- Lifts one corner of a racing quadcopter; turns anticlockwise seen from above.
- Seat: flat motor top with a 1.5 mm shaft standing 3 mm proud, which must centre the propeller.
- Fastening: two M2 x 7 cap screws, 5 mm apart, heads 3.8 mm across; the motor's threads take 2 mm.
- Room: at blade height the nearest frame edge is 32.9 mm from the axis.
- Thrust: 1.4 N held, 2.3 N in bursts, at 12 and 20 mN m.
- Speed: up to about 50,000 rpm in bursts.
- Pilots break them often, so they must be cheap and should bend before they snap.
- 4,000 a year of this hand.

A cheap part with twisted blades is a moulding. I choose PA6: it bends before it breaks and flows easily into thin sections.

The diameter is 63.5 mm, which leaves about 1.2 mm to the frame. Three blades of 101.6 mm pitch share the load. In a burst each lifts 0.77 N. With 18 mm of lever on a root of about 4.4 x 1.4 mm, that is roughly 10 MPa, taken as a rectangle. The spin adds more: a blade weighs about 0.16 g, centred 17 mm out, and at 50,000 rpm it pulls on its root with about 75 N, or 12 MPa on the same rectangle. Together that is 22 MPa. The real section is thinner toward its edges and may see half as much again, about 33 MPa, still below the 40 MPa or so at which moist PA6 yields.

The blades thin from 1.4 mm at the root to 0.7 mm at the tip. The trailing edge stays 0.45 mm thick, measured upright, so that the mould fills. Fillets of 0.3 mm join blades and hub.

The hub is 9 mm across, enough to carry both screw heads. It is 5 mm high, so 7 mm screws reach 2 mm into the motor and the shaft ends 2 mm below the heads, which overlap it. The 1.48 mm bore grips the shaft, and a 0.3 mm lead-in starts it.

The model, in CadQuery:

```python
"""Anticlockwise propeller."""

import math
import cadquery as cq

M2_CLEAR = 2.2
PROP_PCD, PROP_SHAFT = 5, 1.5  # M2 threads 5 mm apart round a 1.5 mm shaft: the standard T-mount
PROP_D, PROP_PITCH, BLADES, STEEPEST = 63.5, 101.6, 3, 40
PROP_HUB_D, PROP_HUB_H, PROP_HOLE, BLADE_FILLET, DRAFT = 9, 5, M2_CLEAR, 0.3, 1
PROP_BORE, PROP_LEAD_IN = PROP_SHAFT - 0.02, 0.3  # pushed onto the shaft, which centres it
AEROFOIL = [(0.05, 0.6), (0.3, 1), (0.65, 0.85)]  # share of the chord behind the round nose, share of the thickness
TRAILING_EDGE = 0.45  # upright: as thin as the mould fills
BLADE = [(3.7, 4.2, 1.4, 0.1, 4), (8, 6.2, 1.2, 0.2, 4.4), (13, 8, 1, 0.4, 4.6), (18, 8.6, 0.9, 0.5, 4.7),
         (23, 8.4, 0.8, 0.5, 4.8), (28, 6.8, 0.75, 0.3, 4.8), (PROP_D / 2 - 0.05, 3, 0.7, 0.1, 4.6)]


def cos(degrees):
    return math.cos(math.radians(degrees))


def sin(degrees):
    return math.sin(math.radians(degrees))


def blade_line(radius, chord, thickness, camber, top):
    """Leading edge, middle and trailing edge of a blade's mean line, and its upright thickness in the middle."""
    angle = min(STEEPEST, math.degrees(math.atan(PROP_PITCH / (2 * math.pi * radius))))
    half, drop = chord / 2 * cos(angle), chord * sin(angle)
    line = [(radius, half, top), (radius, 0, top - drop / 2 + camber / cos(angle)), (radius, -half, top - drop)]
    return [cq.Vector(*point) for point in line], thickness / cos(angle)


def blade_section(*row):
    line, thickness = blade_line(*row)
    mean = cq.Edge.makeThreePointArc(*line)
    half = [*[(along, share * thickness / 2) for along, share in AEROFOIL], (1, TRAILING_EDGE / 2)]
    stations = [(along, -rise) for along, rise in half[::-1]] + [(0, 0)] + half
    skin = cq.Edge.makeSpline(
        [mean.positionAt(along) + cq.Vector(0, 0, rise) for along, rise in stations],
        parameters=[math.copysign(math.sqrt(along), rise) for along, rise in stations],
    )
    return cq.Wire.assembleEdges([skin, cq.Edge.makeLine(skin.endPoint(), skin.startPoint())])


blade = cq.Workplane(obj=cq.Solid.makeLoft([blade_section(*row) for row in BLADE]))

propeller = cq.Workplane("XY").circle(PROP_HUB_D / 2).extrude(PROP_HUB_H, taper=DRAFT)
for i in range(BLADES):
    propeller = propeller.union(blade.rotate((0, 0, 0), (0, 0, 1), 90 + i * 360 / BLADES))

# blade roots: the only edges wholly between the hub's two ends
propeller = propeller.edges(
    cq.selectors.BoxSelector((-5, -5, 0.1), (5, 5, PROP_HUB_H - 0.1), boundingbox=True)
).fillet(BLADE_FILLET)

bore = (
    cq.Workplane("XZ")
    .polyline([
        (0, 0),
        (PROP_BORE / 2 + PROP_LEAD_IN, 0),
        (PROP_BORE / 2, PROP_LEAD_IN),
        (PROP_BORE / 2, PROP_HUB_H),
        (0, PROP_HUB_H),
    ])
    .close()
    .revolve(360, (0, 0), (0, 1))
)
screw_holes = (
    cq.Workplane("XY")
    .pushPoints([(-PROP_PCD / 2, 0), (PROP_PCD / 2, 0)])
    .circle(PROP_HOLE / 2)
    .extrude(PROP_HUB_H)
)

result = propeller.cut(bore).cut(screw_holes)
```
